- A lifting column for a handrail is bolted at its foot. This part steadies it higher up, and supports the cover round it.
- Datum: the column's axis, x outward, y along the machine, z from the floor. Millimetres.
- Column: 70 in diameter, coated, pushed up from below.
- Underneath: a side beam's flange at z 332, from x -39 to 3.5, interrupted between y ±37.
- Outside: a skin whose inner face is at x 3.5 beyond y ±85, and at x 43.5 within y ±39.
- Beside it on the flange, each 4 mm thick and fitted later: a deck hanger that begins 63 from the axis toward the machine's end, and a tread plate that begins 65 from it toward the machine's middle.
- Above: a 2 mm sheet cover with its underside at z 336, which people may step on with 1,000 N. It reaches inward to x -107.
- Sideways force from the column: 3,600 N in any direction.
- Clinic air and cleaning fluid. 240 a year.

Between flange and cover there are 4 mm, so a flat 4 mm plate fills the space and carries both jobs. It is laser cut from S235 and welded into the frame before powder coating. The welds go underneath, along the beam at x -39 and x 3.5: a bead on the plate's ends at y ±62 would fill the 1 mm gap to the deck hanger and keep it from seating. The weld at x 3.5 is laid before the skin goes on, since no torch reaches it afterwards.

The hole is 70.8 mm, which lets the coated column slide up and then leaves about 0.3 mm on each side. Pressing 3,600 N on the 4 mm edge over the column's 70 mm width gives about 13 MPa.

In y the plate reaches ±62, so it lies on 25 mm of flange at each side of the interruption and bridges it. Outward it follows the skin to x 43.5, with slanted corners that stay clear of the pocket's slopes. Inward it runs on to x -59, 20 mm past the beam, to give the cover more support. Corners have a 6 mm radius.

The model, in build123d:

```python
"""Pocket plate. Holds a column at the top of its pocket, and bears the cover there.

Origin on the column's axis, on the plate's underside, which lies 332 above the floor.
"""

import math
from build123d import *

SIDE_X = 800
SKIN_T = 1.5
PLATE_T = 4
COLUMN_X = 795
POCKET_X = 840
POCKET_IN = 736
TUBE_D = (70, 63.5, 57)


def sin(angle):
    return math.sin(math.radians(angle))


def cos(angle):
    return math.cos(math.radians(angle))


def outline(*points):
    """A face through points (x, y); a third number rounds that corner."""
    spots, ends, edges = [Vector(*p[:2]) for p in points], [], []
    for k, (p, here) in enumerate(zip(points, spots)):
        a, b = (spots[k - 1] - here).normalized(), (spots[(k + 1) % len(spots)] - here).normalized()
        half, radius = a.get_angle(b) / 2, p[2] if len(p) > 2 else 0
        run = radius * cos(half) / sin(half)
        ends.append((here + a * run, radius and here + (a + b).normalized() * (radius / sin(half) - radius), here + b * run))
    for (_, _, last), (first, middle, following) in zip(ends[-1:] + ends, ends):
        if (first - last).length > 1e-6:
            edges.append(Edge.make_line(last, first))
        if isinstance(middle, Vector):
            edges.append(Edge.make_three_point_arc(first, middle, following))
    face = Face(Wire(edges))
    return face if face.normal_at().Z > 0 else -face


inner, edge, out = POCKET_IN - COLUMN_X, SIDE_X - SKIN_T - COLUMN_X, POCKET_X - SKIN_T - COLUMN_X
with BuildPart() as plate:
    extrude(outline((inner, -62, 6), (edge, -62, 6), (out, -34, 6), (out, 34, 6), (edge, 62, 6), (inner, 62, 6)), PLATE_T)
    Hole((TUBE_D[0] + 0.8) / 2)

result = plate.part
```
